Leads pass from a drone's arm tube into a sealed motor controller through a 20 mm hole, about 5 mm deep, and the gap round them must be closed to IP54. From the hole's centre, with x along the arm, two 5 mm power leads lie at y = 5.5 and -5.5, a 3 mm signal lead at x = -3 and a pair of 1.2 mm lamp leads at x = 6. Half of the controllers have no lamp leads; there a 2.5 mm nylon pin, 8 mm long, takes their place. Inside the controller there is room 19 mm wide, from x = -11.5 to 12. The leads get tugged toward the tube whenever the arm folds. 1,600 a year.

Sealing and gripping are one job here: squeeze rubber into the hole and it closes on the leads. The plug is 21 mm across in the 20 mm hole, and each lead's hole is as wide as its lead, so the squeeze does the gripping. Each lamp lead has its own 1.2 mm hole, at x = 6 and y = 2 and -2. One 2.4 mm hole for the pair would miss IP54: two round leads fill only half of such a hole, and leave two gaps that would each pass a 0.8 mm wire, with corners that the squeeze can't fill. The 2.5 mm nylon pin doesn't fit these holes, so its designer is asked for two pins of 1.3 mm instead, 8 mm long, wherever there are no lamp leads. EPDM stands weather and warmth, and the part is pressed in a simple mould.

A 1.2 mm head stops the leads from dragging the plug into the tube. A round head would foul the room inside, so it is a slot shape, 22.6 by 17 mm, which overlaps the hole by 1.3 mm at each end. The plug is 8 mm long, and its last 1.5 mm taper to 19.4 mm so that it starts by hand. On the tube's side the lead holes flare, because the leads bend away there.

CAD program (OpenSCAD, mm):

```openscad
// Lead grommet.

$fn = 96;

ESC_WAY_D = 20;
GROMMET_H = 8;
WAY_SIGNAL_X = -3;    // their places in the grommet
WAY_LAMP_X = 6;
WAY_LAMP_Y = 2;       // the lamp leads pass so far each side of the middle, each in its own hole
ARM_LEAD = 5;
SIGNAL_LEAD = 3;
LAMP_LEAD = 1.2;
LEAD_Y = 5.5;
HEAD_L = ESC_WAY_D + 2.6;
HEAD_W = 17;
HEAD_H = 1.2;
eps = 0.01;

// A cutter that is d across at z = 0, and narrows by its draft toward height.
module cone(d, height, draft) {
    translate([0, 0, -eps])
        cylinder(h = height + eps, r1 = d / 2 + eps * tan(draft), r2 = d / 2 - height * tan(draft));
}

module slot(length, width) {
    hull()
        for (side = [-1, 1])
            translate([side * (length - width) / 2, 0])
                circle(d = width);
}

module lead_hole(at, d) {
    translate([at[0], at[1], -GROMMET_H]) {
        translate([0, 0, -eps])
            cylinder(h = GROMMET_H + HEAD_H + 2 * eps, d = d);
        cone(d + 1.6, 3, 16);    // flared where the lead bends away
    }
}

// Seals the controller against the tube and grips its leads.
module lead_grommet() {
    r = ESC_WAY_D / 2;
    difference() {
        union() {
            rotate_extrude()
                polygon([[0, 0], [r + 0.5, 0], [r + 0.5, 1.5 - GROMMET_H], [r - 0.3, -GROMMET_H], [0, -GROMMET_H]]);
            linear_extrude(HEAD_H)    // the head takes the leads' pull
                slot(HEAD_L, HEAD_W);
        }
        for (side = [1, -1])
            lead_hole([0, side * LEAD_Y], ARM_LEAD);
        lead_hole([WAY_SIGNAL_X, 0], SIGNAL_LEAD);
        for (side = [1, -1])
            lead_hole([WAY_LAMP_X, side * WAY_LAMP_Y], LAMP_LEAD);
    }
}

lead_grommet();
```
